Two welded half-frames close against each other round a rotor. At several places a tube end on one half faces a tube end on the other. We need a loose piece between each pair that keeps the ends in line and stops them rattling metal on metal.

Both tubes are 18 mm outside with a 1.2 mm wall, on one axis, and their ends stand 3 mm apart. The piece goes into the first half by hand. The second half then closes over eight such pieces at once, four of this size and four for 20 mm tubes, and its tube ends may be up to 1 mm off the axis.

The halves are bolted together elsewhere, so this joint sees only vibration and light sideways knocks. No fastener, please: the halves shut the piece in. Thirty-two a year.

A collar with a pin on each side does the job, turned from acetal rod. It is softer than the tubes, so it neither rattles nor wears them, and at this number a mould would be wasted.

The collar is 18 mm across and 3 mm thick, which fills the gap flush with the tubes. Each pin is 10 mm long.

The tubes' bore is 15.6 mm. The pin for the first half is 15.2 mm, a light fit that keeps the plug straight while the frame is closed. The other pin is 13.6 mm. Its 2 mm of play takes up the 1 mm error either way, so eight joints can go together at once. Both pins taper over their last 4 mm to find the bore.

The part in CadQuery (millimetres):

```python
"""Stub plug."""

import cadquery as cq

TUBE_D = 18
TUBE_WALL = 1.2
SPLIT = 3  # between a drum's halves
PLUG_PIN, PLUG_PLAY = 10, (0.4, 2)  # in the inner half, and in the outer one that closes over all eight plugs at once


def turned(outline):
    """A half section of (radius, z) corners, revolved about Z."""
    return cq.Workplane("XZ").polyline(outline).close().revolve(360, (0, 0), (0, 1))


def plug_half(d, play):
    pin, tip = d / 2 - TUBE_WALL - play / 2, SPLIT / 2 + PLUG_PIN
    return [(d / 2, SPLIT / 2), (pin, SPLIT / 2), (pin, tip - 4), (pin - 2, tip), (0, tip)]


def plug_outline(d):
    return plug_half(d, PLUG_PLAY[1]) + [(r, -z) for r, z in reversed(plug_half(d, PLUG_PLAY[0]))]


result = turned(plug_outline(TUBE_D))
```
